- One face of a sandwich wall, 1,350 mm square, at a spacecraft's launcher end. The core is 24 mm honeycomb. Both faces share one pattern.
- Datum: the wall's middle, u and v along its edges.
- Launcher ring through the middle: core opening 960 mm.
- M5 cap screws sunk into the core in 11 mm bores: 48 on a 1,016 mm circle from 3.75°; 16 along the edges, at 626 mm from the middle, ±160 and ±470 mm along; four at 575 mm out and 12 mm beside the axes, a quarter turn apart.
- Potted M5 inserts: (-352, 489), (-352, 559), and 18 mm either side, along the circle, of a connector at 489 mm radius, -82.5°.
- Lead holes in the core: 16 mm at (-352, 524); 4.5 mm at the connector.
- Load: the wall and its rails, about 12 kg, at 10 g.
- Two a year.

A 10 g load on 12 kg is only 1.2 kN over the whole wall, so stiffness matters more than strength. Two 0.5 mm skins 24.5 mm apart bend like a solid sheet of 12 mm: 2 x 0.5 x 12.25² = 150, and the cube root of 12 x 150 is 12.2.

I cut them flat by laser from 5052 sheet. There is no bend and no tool, and one cutting file serves both faces.

Every hole is wider than what lies behind it, so the skin never touches a screw head and small errors in bonding don't matter. It is 12 mm over the 11 mm screw bores, 8 mm over the M5 inserts, and 3 mm over size at the leads and at the ring, which makes the large opening 963 mm.

The model, in CadQuery:

```python
"""Ring wall skin. One pattern for both faces of a wall."""

import math
import cadquery as cq

BUS_SIDE = 1350
SKIN, CORE = 0.5, 24  # honeycomb walls
WALL = CORE + 2 * SKIN
INSIDE = BUS_SIDE / 2 - WALL
FEED_HOLE = 16
ANGLE_GAUGE = 24
ANGLE_HOLES = (-470, -160, 160, 470)
WEB_OFFSET = 12
WEB_FOOT_SCREW = 575
RING_OD = 958
CONNECTOR_AT, CONNECTOR_SCREWS, RING_LEAD = (489, -82.5), 36, 4.5  # the launcher's umbilical; socket and screws stay under the separation plane
PLATE_CIRCLE = 1016
PLATE_SCREWS = 48
SUN_SENSOR_AT, SUN_SENSOR_SCREWS = (-352, 524), 70


def polar(radius, degrees):
    return radius * math.cos(math.radians(degrees)), radius * math.sin(math.radians(degrees))


angle_line = INSIDE - ANGLE_GAUGE
angle_screws = [place for side in (-angle_line, angle_line) for z in ANGLE_HOLES for place in ((side, z), (z, side))]
web_screws = [
    (WEB_FOOT_SCREW, WEB_OFFSET),
    (WEB_OFFSET, -WEB_FOOT_SCREW),
    (-WEB_FOOT_SCREW, -WEB_OFFSET),
    (-WEB_OFFSET, WEB_FOOT_SCREW),
]

connector = polar(*CONNECTOR_AT)
dx, dy = polar(CONNECTOR_SCREWS / 2, CONNECTOR_AT[1] + 90)
inserts = [
    (SUN_SENSOR_AT[0], SUN_SENSOR_AT[1] - SUN_SENSOR_SCREWS / 2),
    (SUN_SENSOR_AT[0], SUN_SENSOR_AT[1] + SUN_SENSOR_SCREWS / 2),
    (connector[0] - dx, connector[1] - dy),
    (connector[0] + dx, connector[1] + dy),
]

result = (
    cq.Workplane("XY")
    .rect(BUS_SIDE, BUS_SIDE)
    .extrude(-SKIN)
    # sunk screws
    .pushPoints(angle_screws + web_screws)
    .circle(12 / 2)
    .cutThruAll()
    .polarArray(PLATE_CIRCLE / 2, 180 / PLATE_SCREWS, 360, PLATE_SCREWS)
    .circle(12 / 2)
    .cutThruAll()
    # threaded inserts
    .pushPoints(inserts)
    .circle((5 + 3) / 2)
    .cutThruAll()
    # plain holes
    .pushPoints([SUN_SENSOR_AT])
    .circle((FEED_HOLE + 3) / 2)
    .cutThruAll()
    .pushPoints([connector])
    .circle((RING_LEAD + 3) / 2)
    .cutThruAll()
    .pushPoints([(0, 0)])
    .circle((RING_OD + 2 + 3) / 2)
    .cutThruAll()
)
```
